Three rubber keys on the front of a prosthetic ankle need a frame that finishes the opening in the front cover and carries the key board behind it. Heights count from the opening's lower end: the opening is 52.6 mm high and widens from 21.6 mm above its rounded lower corners to 23.5 mm near the top, the group of keys is 13.8 mm wide and reaches from 5.8 to 46.8 mm, and the board's two screw holes lie on the centre line at 2.6 and 50.4 mm. The 1 mm thick, 19 mm wide board's front face sits 5.8 mm behind the cover's outer surface at the lower hole and 7.9 mm at the upper one, and is held by 2.2 × 6.5 mm tapping screws from behind; thumbs press on it daily in any weather, and 600 are needed yearly.

Frame and board mounts are one PC-ABS moulding, so the keys are centred in the frame by the same piece that holds their board.

The frame is 2.9 mm thick and stands 0.8 mm proud of the cover, so fingers find the keys by feel. Its window leaves 0.25 mm round the keys. That keeps at least 4 mm of frame at the sides, enough to bond into the cover.

Two 4 mm posts reach back to the board. Each has a 1.8 mm hole, 5.6 mm deep, for the 5.5 mm of screw beyond the board. At the lower post this still leaves about 1 mm of plastic in front, so no hole shows.

A third, thin post behind the frame takes the mould's gate, which keeps the gate mark off the visible face.

The model, in CadQuery:

```python
"""Bezel. X runs across, Y from front to back and Z up from the ankle's axis; the opening's lower end, from which the brief counts, lies at z = 38."""

import math
import cadquery as cq

WALL = 2.4
WAIST = [(2, 25.1, -35.5, 38, 3, 2.35, 3.4), (12, 25.1, -32, 43, 3, 2.35, 3.4), (21, 25.2, -27.4, 49.5, 3, 2.4, 3.5), (30, 25.5, -25.6, 52, 4, 2.25, 3.4), (39, 26, -25.5, 55, 5, 2.15, 3.4), (48, 26.7, -25.7, 61, 6, 2.1, 3.4), (56, 27.5, -26, 66, 8, 2.05, 3.4)]
CREASE = (60.5, 30.8, -26.2, 68, 19, 2.1, 3.2)
CREASE_DROP, CREASE_RUN = 7, (-8, 10)  # the crease sinks toward the front
CALF = [(72, 32.2, -26.7, 72.5, 22, 2.1, 3.05), (86, 33.4, -27.4, 75.2, 24, 2.15, 2.95), (99, 34, -28.4, 75.5, 24, 2.2, 2.95), (112, 34.3, -29.2, 75.5, 24, 2.2, 2.95)]
BEZEL = [(0, 38), (10.5, 38, 10), (11.8, 88.5, 5), (0, 91.5)]
KEYS = [(0, 43.5), (6.2, 43.5, 5.9), (7.2, 83.5, 2.5), (0, 85.6)]
BEZEL_PROUD, KEYPAD_BACK, KEYPAD_SCREWS = 0.8, -19.8, (40.6, 88.4)
GATE_POST = (-10.7, 83)  # behind the bezel
KEY_BOSS = 4


def lengthwise(half, crown, y0, y1):
    """A half front outline (x, z, corner radius) and its mirror image, extruded from y0 to y1; the point on the middle line is rounded by crown."""
    _, (x0, z0, r0), (x1, z1, r1), tip = half
    return (
        cq.Workplane("XZ", origin=(0, y0, 0))
        .polyline([(x0, z0), (x1, z1), tip, (-x1, z1), (-x0, z0)])
        .close()
        .extrude(y0 - y1)
        .edges("|Y and <Z")
        .fillet(r0)
        .edges("|Y and >Z")
        .fillet(crown)
        .edges("|Y and (<X or >X)")
        .fillet(r1)
    )


def post(x, z, diameter, length):
    """A post that runs forward from the keypad's back and widens by 0.2 for draft."""
    return cq.Solid.makeCone(diameter / 2, diameter / 2 + 0.1, length, cq.Vector(x, KEYPAD_BACK, z), cq.Vector(0, -1, 0))


def between(table, at):
    """Reads a table of (a, b) at a."""
    k = min(max(sum(a <= at for a, _ in table), 1), len(table) - 1)
    (a0, b0), (a1, b1) = table[k - 1], table[k]
    return b0 + (b1 - b0) * (at - a0) / (a1 - a0)


def section(half, front, rear, widest, full_front, full_rear, steps=8):
    """Points (x, y) of the right half of a level section, from front to rear; both ends lean for draft."""
    points = []
    for end, power in ((front, full_front), (rear, full_rear)):
        fine = []
        for k in range(201):
            t = k * math.pi / 400
            x = half * math.sin(t) ** (2 / power)
            lean = 1 - 0.02 * x / abs(end - widest)
            fine.append((x, widest + (end - widest) * lean * abs(math.cos(t)) ** (2 / power)))
        run = [0]
        for a, b in zip(fine, fine[1:]):
            run.append(run[-1] + math.dist(a, b))
        columns = [list(zip(run, column)) for column in zip(*fine)]
        quarter = [tuple(between(column, run[-1] * k / steps) for column in columns) for k in range(steps + 1)]
        points += quarter[-2::-1] if points else quarter
    return points


def ring(points, height):
    """The section as a wire, at a height that varies with y."""
    right = [cq.Vector(x, y, height(y)) for x, y in points]
    ways = [cq.Vector(way, 0.02, 0) * (b - a).Length for way, a, b in ((1, *right[:2]), (-1, *right[-2:]))]
    edge = cq.Edge.makeSpline(right, tangents=ways, parameters=list(range(len(right))), scale=False)
    return cq.Wire.assembleEdges([edge, edge.mirror("YZ")])


def lofted(*bands):
    """A solid from bands of sections; a crease lies where two bands meet."""
    faces = [cq.Face.makeFromWires(bands[0][0]), cq.Face.makeFromWires(bands[-1][-1])]
    for band in bands:
        side = cq.Solid.makeLoft(band, len(band) == 2)
        faces += [face for face in side.Faces() if face.geomType() != "PLANE"]
    return cq.Solid.makeSolid(cq.Shell.makeShell(faces)).fix()


def skin(inset):
    """The shank's outer body, or one that lies inset under it."""
    rows = [*WAIST, CREASE, *CALF]
    wires = []
    for k, (z, half, front, rear, *rest) in enumerate(rows):
        a, b = rows[max(k - 1, 0)], rows[min(k + 1, len(rows) - 1)]
        w, f, r = (inset * math.hypot(1, (b[i] - a[i]) / (b[0] - a[0])) for i in (1, 2, 3))
        sink = CREASE_DROP * max(0, 1 - abs(z - CREASE[0]) / 36)
        level = z + inset * (0.4 * (k in (len(WAIST) - 1, len(WAIST))) + (k == len(rows) - 1) - (k == 0))

        def height(y):
            t = min(max((y - CREASE_RUN[0]) / (CREASE_RUN[1] - CREASE_RUN[0]), 0), 1)
            return level - sink * (1 - t * t * (3 - 2 * t))

        wires.append(ring(section(half - w, front + f, rear - r, *rest), height))
    step = len(WAIST)
    return lofted(wires[:step], wires[step - 1 : step + 1], wires[step:])


bezel = lengthwise(BEZEL, 30, -40, -15).intersect(cq.Workplane(obj=skin(-BEZEL_PROUD))).cut(cq.Workplane(obj=skin(WALL - 0.3)))

for z in KEYPAD_SCREWS:
    bezel = bezel.union(cq.Workplane(obj=post(0, z, KEY_BOSS, 6.2)))
screw_holes = (
    cq.Workplane("XZ", origin=(0, KEYPAD_BACK, 0))
    .pushPoints([(0, z) for z in KEYPAD_SCREWS])
    .circle(0.9)
    .extrude(5.6)
)
bezel = bezel.cut(screw_holes)

bezel = bezel.union(cq.Workplane(obj=post(*GATE_POST, 1.5, 3.6)))

bezel = bezel.cut(lengthwise(KEYS, 14, -40, -15))

result = bezel
```
